A small indoor robot needs a flat deck that closes its body, a box 130 x 60 mm outside with 2 mm walls, and carries 0.2 kg of electronics with no fastener heads in the way; a hand may press on its middle with 100 N. Measured from the middle of the deck's underside, the box offers four screw seats 15.8 mm down at X ±60 and Y ±25, each passing a 2.2 mm tapping screw that reaches 10.2 mm above the seat. Round the seats at (-60, 25) and (60, -25) the walls are hollowed to 6.5 mm across; the corners at (-60, -25) and (60, 25) are open, and so is the side wall from there to X -33.3 and 33.3. Two servo cases, 40.4 mm along X and 36.7 mm along Y, lie 0.4 mm down, centred at (-36.7, -7.75) and (36.7, 7.75), and must be held there, and 5 mm wide lead notches in the end walls at (-65, 6.6) and (65, -6.6) need closing down to 7.9 mm; 50 are needed a year.

The deck has to stay clear, so the screws come from below into four posts, 5.5 mm thick and 15.8 mm long, with drilled 1.75 mm pilots.

The lid is printed in PLA with the deck on the bed. That makes the deck flat, and everything underneath grows upward without support.

The plate is 3 mm thick. A 100 N push across the 56 mm between the walls gives 1,400 N mm, and a 60 mm length of plate, less the 3 mm centre hole, offers (60 - 3) x 3² / 6 = 85 mm³. That is 16 MPa, against about 50 for solid PLA.

Pads 0.4 mm high bear on both ends of each servo case and hold it down. Lips 2 mm deep locate the lid inside the walls with 0.3 mm of play and prop their upper edges. A tongue at each end, 7 mm thick at the root and 3 mm at the tip, fills the notch above the lead.

CAD program (build123d, mm):

```python
"""Lid. Origin: in the middle of the plate's underside. It is printed on its top face."""

import math
from build123d import *

TRACK_Y = 44.5  # centre line of each track
WHEEL_D = 29.5
WHEEL_W = 22
TEETH = 12
EDGE = 0.4  # chamfer on bed edges and at the mouths of bores
LEAD_IN = 0.8  # chamfer where one print slides into or round another part
PLAY = 0.3  # between a print and what it locates
LINKS = 34  # cross ribs round the loop
BAND_T = 0.8
BAR_H = 1.1
SERVO_L = 40.4
SERVO_W = 20
SERVO_NOSE = 10.1  # from the output to the nearer end of the case
SERVO_UP = 10  # case top above the ears' underside
SERVO_DOWN = 26.7  # case bottom below the ears' underside
COLLAR_H = 1.6
SPLINE_H = 3.8
GROMMET_UP = 4  # above the case bottom
HORN_T = 2
BODY_L = 130
BODY_W = 60
WALL = 2
HEADROOM = 0.4  # over the servos
LID_T = 3
LID_HOLE_D = 3
LID_HOLE_INSET = 5
POST_D = 5.5
POST_SEAT_Z = -5.4  # top of the block that each post stands on, from the axles' height
SERVO_PAD = (6, 30)  # under the lid, on each end of a servo's case
LIP_W = 1.2
LIP_H = 2
SIDE_LIP = (-5, 55)  # from and to along a side wall
END_LIP = (10, 21)  # from and to along an end wall
TONGUE = (7, 3)  # thickness at its root and at its tip
LEAD_NOTCH_W = 5
SMALL_PILOT_D = 1.75  # for the wheel screws and the lid screws
WHEEL_R = WHEEL_D / 2
BAND_R = WHEEL_R + BAR_H  # inside of the band round a wheel
PITCH_R = BAND_R + BAND_T / 2
LINK_PITCH = 2 * math.pi * PITCH_R / TEETH  # of the sprocket, and of the track as fitted
AXLE_PITCH = (LINKS - TEETH) * LINK_PITCH / 4  # from the middle axle to each end axle
WHEEL_Y = TRACK_Y - WHEEL_W / 2  # inner faces of the wheels
DRIVE_X = -AXLE_PITCH
TUB_TOP = SERVO_W / 2 + HEADROOM
POST_L = TUB_TOP - POST_SEAT_Z
POST_GRID = (BODY_L - 2 * LID_HOLE_INSET, BODY_W - 2 * LID_HOLE_INSET)
SERVO_MID = SERVO_NOSE - SERVO_L / 2
SERVO_X = DRIVE_X - SERVO_MID  # middle of the case in the tub
SPLINE_TOP = SERVO_UP + COLLAR_H + SPLINE_H
HORN_TOP = SPLINE_TOP + HORN_T
EAR_Y = WHEEL_Y - HORN_TOP  # the face that the ears bear on
LEAD_Y = SERVO_DOWN - GROMMET_UP - EAR_Y
SIDES = (Rot(0, 0, 0), Rot(0, 0, 180))  # near, far
ON_BASE = (Align.CENTER, Align.CENTER, Align.MIN)
HANGING = (Align.CENTER, Align.CENTER, Align.MAX)

tongue_l = TUB_TOP - LEAD_NOTCH_W / 2
with BuildPart() as lid:
    # Plate; its top edge is broken because it lies on the bed
    Box(BODY_L, BODY_W, LID_T, align=ON_BASE)
    chamfer(lid.edges().group_by(Axis.Z)[-1], PLAY)

    # Corner posts reach down to the tub's seats and take its screws
    with GridLocations(*POST_GRID, 2, 2):
        Cylinder(POST_D / 2, POST_L, align=HANGING)
        Cone(POST_D / 2, POST_D / 2 + PLAY, PLAY, align=HANGING)
    chamfer(lid.edges().group_by(Axis.Z)[0], EDGE)

    # Lips locate it and prop the walls' upper edges
    lip_in = WALL + PLAY + LIP_W / 2
    with BuildSketch():
        with PolarLocations(0, 2):
            with Locations((sum(SIDE_LIP) / 2, lip_in - BODY_W / 2)):
                Rectangle(SIDE_LIP[1] - SIDE_LIP[0], LIP_W)
            with Locations((lip_in - BODY_L / 2, sum(END_LIP) / 2)):
                Rectangle(LIP_W, END_LIP[1] - END_LIP[0])
    extrude(amount=-LIP_H)

    # Pads hold each servo down on the tub's floor
    with PolarLocations(0, 2), Locations((SERVO_X, (SERVO_DOWN - SERVO_UP) / 2 - EAR_Y)):
        with GridLocations(SERVO_L - 2 * SERVO_PAD[0], 0, 2, 1):
            Box(*SERVO_PAD, HEADROOM, align=HANGING)

    # Wedge-shaped tongues close the notches above the leads
    for side in SIDES:
        with BuildSketch(Plane(side * Location((-BODY_L / 2, LEAD_Y, 0), (90, 0, 0)))):
            Polygon((0, 0), (0, -tongue_l), (TONGUE[1], -tongue_l), (TONGUE[0], 0), align=None)
        extrude(amount=LEAD_NOTCH_W / 2 - PLAY, both=True)
    for depth in (LIP_H, tongue_l):
        chamfer(lid.edges().filter_by_position(Axis.Z, -depth - 0.01, -depth + 0.01), PLAY)

    # Five holes; the corner ones run on through the posts as pilots for the screws
    with Locations((0, 0, LID_T)):
        Hole(LID_HOLE_D / 2)
        with GridLocations(*POST_GRID, 2, 2):
            Cylinder(LID_HOLE_D / 2, LID_T - LEAD_IN, align=HANGING, mode=Mode.SUBTRACT)
    with GridLocations(*POST_GRID, 2, 2):
        Cone(SMALL_PILOT_D / 2, LID_HOLE_D / 2, LEAD_IN, align=ON_BASE, mode=Mode.SUBTRACT)
    with Locations(Location((0, 0, -POST_L), (180, 0, 0))), GridLocations(*POST_GRID, 2, 2):
        CounterSinkHole(SMALL_PILOT_D / 2, SMALL_PILOT_D / 2 + PLAY, POST_L, 90)

result = lid.part
```
